Lay out the outline and holes of the control board in a small quadcopter; copper and components follow later. It hangs parts down, its upper face on bosses with 1.1 mm pilot holes at (±10.6, -19.3) and (±10.6, 17.5), in mm from the middle of the four motors, x to the craft's left and y aft. Side walls stand at x ±13.8 and the tail wall at y 26.5. Posts 3.2 across pass down at (±14, -17.4) and (±14, 1.6), and bosses of the same size stand at (±14.3, -25.3). A battery socket has two 1.0 pins, 2 apart, centred at (-1.8, 22.6). A switch centred at (7.7, 23.8) has three 0.6 pins at 2 pitch and lugs 1.1 wide at ±4.1. A thin antenna wire is soldered in at (7.7, -21.1). Make 100,000 a year.

The control electronics need all the area they can get, so the board nearly fills the space: 26.8 x 48.3 mm, with 0.4 mm free at each side and 0.5 mm at the tail. It is FR4, made as a normal circuit board with its outline cut. At 0.8 mm it is light, and four screws near the ends hold it flat.

The four posts would cut into the edges anyway, so I use them. Round notches of 1.75 mm radius leave 0.15 mm round each post and locate the board, and the 1.7 mm screw holes only have to clamp. The front corners are cut by 1.5 mm and the rear ones by half that.

Socket and switch take finger loads, so both have through holes: 1.2 mm for the socket's pins, 0.9 mm for the switch's pins and 1.5 mm for its lugs. The antenna has a 0.7 mm hole near the front edge. Since the parts face down, all x positions are mirrored on the drawing.

The model, in build123d:

```python
"""Flight board."""

from build123d import *

BOSS_D = 3.2
BOARD_T = 0.8
FLIGHT_X = 13.4
FLIGHT_Y = (-22.3, 26)
FLIGHT_CUT = 1.5
FLIGHT_SCREWS, BOARD_HOLE_D = [(10.6, -19.3), (10.6, 17.5)], 1.7
POSTS_X, POSTS_Y, POST_PLAY = 14, (-17.4, 1.6), 0.15
ANTENNA_AT = (7.7, -21.1)
ANTENNA_HOLE_D = 0.7
POWER_AT = (-1.8, 22.6)
POWER_PITCH = 2
POWER_PIN_D = 1
SWITCH_AT = (7.7, 23.8)
SWITCH_PITCH = 2
SWITCH_HOLE_D = 0.9
SWITCH_LUG_X = 4.1
SWITCH_LUG_D = 1.5


def whole(half):
    """An outline's half at +x, completed by its mirror image."""
    return [*half, *[(-x, y) for x, y in reversed(half) if x]]


def own(at):
    return -at[0], at[1]


def flight_outline():
    (front, rear), x, cut = FLIGHT_Y, FLIGHT_X, FLIGHT_CUT
    return whole([(x - cut, front), (x, front + cut), (x, rear - cut / 2), (x - cut / 2, rear)])


def flight_notches():
    """Centres and radius of the notches that the frame's posts stand in."""
    return [(side * POSTS_X, y) for y in POSTS_Y for side in (-1, 1)], BOSS_D / 2 + POST_PLAY


def power_pins():
    return [(way * POWER_PITCH / 2, 0) for way in (-1, 1)]


def switch_pins():
    return [(k * SWITCH_PITCH, 0) for k in (-1, 0, 1)]


def switch_lugs():
    return [(way * SWITCH_LUG_X, 0) for way in (-1, 1)]


notches, notch_r = flight_notches()
with BuildPart() as board:
    with BuildSketch():
        Polygon(*flight_outline(), align=None)
        with Locations(*notches):
            Circle(notch_r, mode=Mode.SUBTRACT)
        with Locations(*[(side * x, y) for x, y in FLIGHT_SCREWS for side in (-1, 1)]):
            Circle(BOARD_HOLE_D / 2, mode=Mode.SUBTRACT)
        with Locations(own(POWER_AT)), Locations(*power_pins()):
            Circle(POWER_PIN_D / 2 + 0.1, mode=Mode.SUBTRACT)
        with Locations(own(ANTENNA_AT)):
            Circle(ANTENNA_HOLE_D / 2, mode=Mode.SUBTRACT)
        with Locations(own(SWITCH_AT)):
            with Locations(*switch_pins()):
                Circle(SWITCH_HOLE_D / 2, mode=Mode.SUBTRACT)
            with Locations(*switch_lugs()):
                Circle(SWITCH_LUG_D / 2, mode=Mode.SUBTRACT)
    extrude(amount=BOARD_T)

result = board.part
```
